Water drips onto a robot whose arm passes through its sheet-metal deck. Close the gap round the arm's foot, so that the electronics below stay dry.

The foot is 148 mm across and stands on a 220 x 220 mm plate. Origin: the foot's axis on the plate's top face. The deck's underside is 3.5 mm above the plate and has a 176 mm hole round the foot. Two more things pass up from the plate: a conduit fitting of 25 mm at (84, 62), for which the deck has a 27 mm hole, and a 9 mm cable at (0, -83.5), which comes through a bush in the plate with a 10 mm bore and a flange 18 mm across and 1.5 mm high. The deck is 1.5 mm sheet, held only at its edges, some 260 mm from the axis, and is lowered from above; it mustn't be pushed up noticeably. The foot comes down last, and its lower edge is square. We build 50 robots a year.

The deck sheet is thin and its height varies a little, so the seal has to be soft. Closed-cell foam doesn't soak up water, and a soft grade takes about 0.02 N/mm² to squeeze by 30%.

It is 5 mm thick when free. A gap held at 3.5 mm presses it by 30%, which keeps contact if the deck lies slightly high. It covers the whole 220 mm plate, so it has a land of at least 22 mm under the deck round the big hole, broken only by the fitting's hole and by those for eight sleeves, which leave at least 8 mm of foam toward the big hole.

Held only at its edges, the deck would be pushed up by this land. It measures about 23,100 mm², so the squeeze takes 23,100 x 0.02 = 462 N, while the sheet gives way by 1 mm for about 70 N. The deck would rise by over 1 mm and leave the foam hardly pressed. So eight M4 screws hold the deck to the plate, at (±100, ±100), (±100, 0) and (0, ±100), each through a sleeve 8 mm across and 3.5 mm long, with a sealing washer under its head. The foam has 8 mm holes for the sleeves. Between screws 100 mm apart, even a strip of the sheet that is free to tilt at its ends bows by only 5 x 0.02 x 100⁴ / (384 x 210,000 x 1.5³ / 12) = 0.4 mm, and the foam there stays pressed by over 20%. The deck's designer is asked for eight 4.5 mm holes, and the plate's for eight blind M4 threads, 8 mm deep.

Inside the deck's holes nothing presses on the foam, so it must seal on what passes through. The foot's hole is 146 mm, 2 mm tighter than the foot, and the fitting's is 24, 1 mm tighter than the fitting. The foot's square edge would catch the foam's inner 1 mm under its seat as it comes down. The foot's designer is asked for a 1.5 mm chamfer on that edge, so that it enters at 145 mm and spreads the foam. The cable's hole is 8 mm, 1 mm tighter than the cable. At 9 mm it wouldn't grip, and water could run down the cable and through its bush to the electronics. The bush's flange lifts the foam by 1.5 mm there, and leaves it 2 mm where it reaches under the deck's edge; on so small a spot the foam bears that.

The sheet is laser-cut, which needs no die for 50 pieces.

CAD program (build123d, mm):

```python
"""Deck gasket. Closed-cell foam between arm plate and deck, which shuts the ring round the foot; drawn free."""

import math
from dataclasses import dataclass
from build123d import *

GRIP = 0.01
ARM_PLATE = (220, 220, 12)
DECK_GASKET = 5
GASKET_GRIP = 1


@dataclass(frozen=True)
class Size:
    """One size of joint cartridge. z = 0 is its output face, and the motor lies below."""

    name: str
    r: float  # outside
    roller: tuple  # crossed roller bearing: bore, outside, width
    head: float  # the casting's end face
    pilot_r: float
    ring_screws: tuple  # radius, count, length of the M3 that hold the cartridge in its casting
    link_screws: tuple  # radius, thread, length
    link_flange: float
    spigot_r: float
    dowel: tuple
    hub_flange: float
    spline: tuple  # circular spline: outside radius, width
    spline_screws: tuple  # radius, thread, length
    cup: tuple  # flexspline: radius, underside, radius and thickness of its boss
    cup_screws: tuple  # radius, thread, length, count
    bearing: tuple  # motor shaft: bore, outside, width
    tube: tuple  # outside, wall
    stator: tuple  # outside radius, bore radius, top of the stack, its length, end turns
    rotor_seat_r: float
    tail: tuple  # motor case: radius, rear face
    shield: float
    brake: tuple  # radius, length
    spacer: float
    lead: tuple  # the motor's three cores: radius at which they leave, one core, bore of their sleeve, hole
    board_size: tuple  # drive board: radius, and radius at the foot of its notch for the leads

    roller_foot = property(lambda s: -BAND - s.roller[2])
    hub_foot = property(lambda s: s.roller_foot - 1 - s.hub_flange)
    floor = property(lambda s: s.cup[1] + s.cup[3] - s.cup_screws[2])
    journal_r = property(lambda s: s.bearing[0] / 2)
    pocket_r = property(lambda s: s.bearing[1] / 2 + GRIP)  # the outer rings slide in
    front_bearing = property(lambda s: s.hub_foot + 1.5)
    wave_foot = property(lambda s: s.hub_foot - s.spline[1] - 2)
    rear_bearing = property(lambda s: s.tail[1] + 1 - s.bearing[2])
    shield_back = property(lambda s: s.tail[1] - s.shield)
    shield_screw_r = property(lambda s: (s.tail[0] + s.stator[0]) / 2)
    reader = property(lambda s: s.shield_back - BRAKE_EAR - s.spacer)
    board = property(lambda s: s.reader - READ_HEAD[2])
    rings = property(lambda s: s.reader + READ_CHIP[2] + READ_GAP)
    case_face = property(lambda s: -BAND - NIP)
    link_holes = property(lambda s: ring(s.link_screws[0], 8, 22.5))
    ring_holes = property(lambda s: ring(s.ring_screws[0], s.ring_screws[1], 180 / s.ring_screws[1]))
    clamp_holes = property(lambda s: ring(s.ring_screws[0], 4))
    clock_hole = property(lambda s: ring(s.ring_screws[0], 1, 360 / s.ring_screws[1]))
    cup_dowels = property(lambda s: ring(s.cup_screws[0], 2, 180 / s.cup_screws[3]))
    pad_r = property(lambda s: s.link_screws[0] + s.link_screws[1] + 1)


BAND = 7
NIP = 0.15
BRAKE_EAR = 3
READ_HEAD, READ_CHIP, READ_GAP = (23.5, 1, 4), (4, 5, 0.9), 0.5  # its plate's radius and thickness, and its height over the drive board
LARGE = Size("Large", 53, (60, 90, 13), -23, 45.5, (48.5, 12, 25), (23, 5, 16), 8, 15, (4, 10), 6, (42.5, 10), (37.5, 4, 16),
             (31, -64, 22, 6), (17, 5, 14, 8), (20, 32, 7), (14, 1), (35, 23, -77, 21, 4), 13, (42, -104), 7.5, (28, 13), 17, (31, 1.8, 4.1, 5.5), (40, 35.5))
FOOT_HEIGHT = 184
FOOT_SKIN = [(74, 0), (73, 42), (69.5, 56), (60.5, 73), (55.5, 94), (54.2, 118), (LARGE.r, FOOT_HEIGHT)]
CONDUIT_AT = (84, 62)
ARM_LEAD = 9
ARM_LEAD_AT = (0, -83.5)
CONDUIT_FITTING = (20, 25, 20)
DECK_SLEEVE = 8  # outside; the sleeves take the squeeze of the screws that hold the deck down
DECK_SCREWS = [(x, y) for x in (-100, 0, 100) for y in (-100, 0, 100) if x or y]
DOWN = (Align.CENTER, Align.CENTER, Align.MAX)


def ring(r, count, first=0):
    return [(r * math.cos(a), r * math.sin(a)) for a in (math.radians(first + 360 * k / count) for k in range(count))]


def top(z):
    return Pos(0, 0, z)


def bore(d, depth, face, spots=((0, 0),)):
    """Holes into a face, whose z points out of the metal."""
    with Locations(*[face * Pos(*spot) for spot in spots]):
        Cylinder(d / 2, depth, align=DOWN, mode=Mode.SUBTRACT)


def block(size, face, r=0, mode=Mode.ADD):
    """A block with round upright corners that stands on a face; a negative height goes into it."""
    with BuildSketch(Plane(face)) as plan:
        RectangleRounded(*size[:2], r) if r else Rectangle(*size[:2])
    extrude(plan.sketch, size[2], mode=mode)


with BuildPart() as p:
    block((*ARM_PLATE[:2], DECK_GASKET), top(0), 6)
    bore(2 * (FOOT_SKIN[0][0] - GASKET_GRIP), DECK_GASKET, top(DECK_GASKET))
    bore(CONDUIT_FITTING[1] - GASKET_GRIP, DECK_GASKET, top(DECK_GASKET), [CONDUIT_AT])
    bore(ARM_LEAD - GASKET_GRIP, DECK_GASKET, top(DECK_GASKET), [ARM_LEAD_AT])
    bore(DECK_SLEEVE, DECK_GASKET, top(DECK_GASKET), DECK_SCREWS)

result = p.part
```
